Close the open upper end of a guard-fence post, a 60 x 60 x 3 mm steel tube with 6 mm outer corners. After the cap is on, a square collar with a 62 mm opening has to slide down over it from above, so nothing may stand out past the tube. The post is powder coated afterwards and stands in a workshop, where hands and slings brush its top. A fence has eight posts: 2400 caps a year.

The collar has only 2 mm of room in all, which rules out a cap that grips the tube from outside. A push-in plastic plug would have to wait until after coating and can be pulled out. So the cap is a flat plate welded on top.

It is S235, 3 mm thick like the tube's wall, so both edges take the weld's heat alike. At 59 x 59 mm it sits 0.5 mm inside the tube's outline all round. That small step gives the bead a place, and what stands proud can be ground flush so that the collar passes.

The corners have the tube's own 6 mm radius, so no point is left to catch a sling. The plate is square and has no holes: any of its four positions and either face will do. Laser cutting nests many from one sheet.

CAD program (OpenSCAD, mm):

```openscad
// Post cap.

$fn = 96;

POST = [60, 60, 3];
POST_CAP_T = 3;

// A rectangle centred on the origin, with rounded corners.
module centred(width, height, radius = 0) {
    offset(r = radius)
        square([width - 2 * radius, height - 2 * radius], center = true);
}

linear_extrude(height = POST_CAP_T)
    centred(POST[0] - 1, POST[1] - 1, 2 * POST[2]);
```
